Two of these carry a single-cylinder diesel engine, one under each pair of its feet, and slide with it when the belts are tightened.

Positions run along the part from its first support:
- Supports at 0 and 304 mm: rubber rings of Ø44, each round a Ø25 steel sleeve. An M10 bolt comes up through each sleeve and stands 12 mm above its top.
- Engine feet at 38 and 184 mm, each with a Ø11 hole for an M10 bolt.
- On one of the two, a steel lug is welded on top at 268 to 283 mm. A screw pulls it lengthwise with 800 N, 15 mm above the top face.
- The engine weighs 1 kN on four feet. Allow four times that for shaking.
- Oil, dust and hands during fitting.

The yearly need is 2,000.

A flat bar does this job: it bridges two supports and has to take a weld. I cut it by laser from 15 mm S235, 348 × 44 mm, with round ends that match the Ø44 rings.

With shaking, each foot presses with 1 kN. The far support then carries 1 × (38 + 184)/304 = 0.73 kN, and the bending moment at the second foot is 0.73 × 120 = 88 N m. Less the Ø11 hole, the section modulus is 33 × 15²/6 = 1,240 mm³, so the stress is 71 N/mm². That leaves a factor of three to yield under a load that repeats with every turn of the engine.

The thickness also serves the threads. Both ends are tapped M10, so the support bolts are tightened from below without a nut to hold, and 12 mm of thread engages. The two holes for the feet are plain Ø11. All outer edges are broken by 0.3 mm for the fitters' hands.

CAD program (OpenSCAD, mm):

```openscad
// Engine rail.

$fn = 96;

PLATE_BREAK = 0.3;
PAD_X = 687;
PAD_SPAN = 304;
RAIL_W = 44;
RAIL_T = 15;
CRANK_X = 741;
FOOT_X = [-16, 130];
RAIL_ENDS = [0, PAD_SPAN];
RAIL_FEET = [for (x = FOOT_X) CRANK_X + x - PAD_X];

eps = 0.01;

module rail_end() {
    cylinder(h = RAIL_T, d = RAIL_W - 2 * PLATE_BREAK);
    translate([0, 0, PLATE_BREAK])
        cylinder(h = RAIL_T - 2 * PLATE_BREAK, d = RAIL_W);
}

module hole(d) {
    translate([0, 0, -eps])
        cylinder(h = RAIL_T + 2 * eps, d = d);
}

difference() {
    hull()
        for (x = RAIL_ENDS)
            translate([x, 0, 0]) rail_end();
    for (x = RAIL_ENDS)
        translate([x, 0, 0]) hole(10);  // M10
    for (x = RAIL_FEET)
        translate([x, 0, 0]) hole(11);
}
```
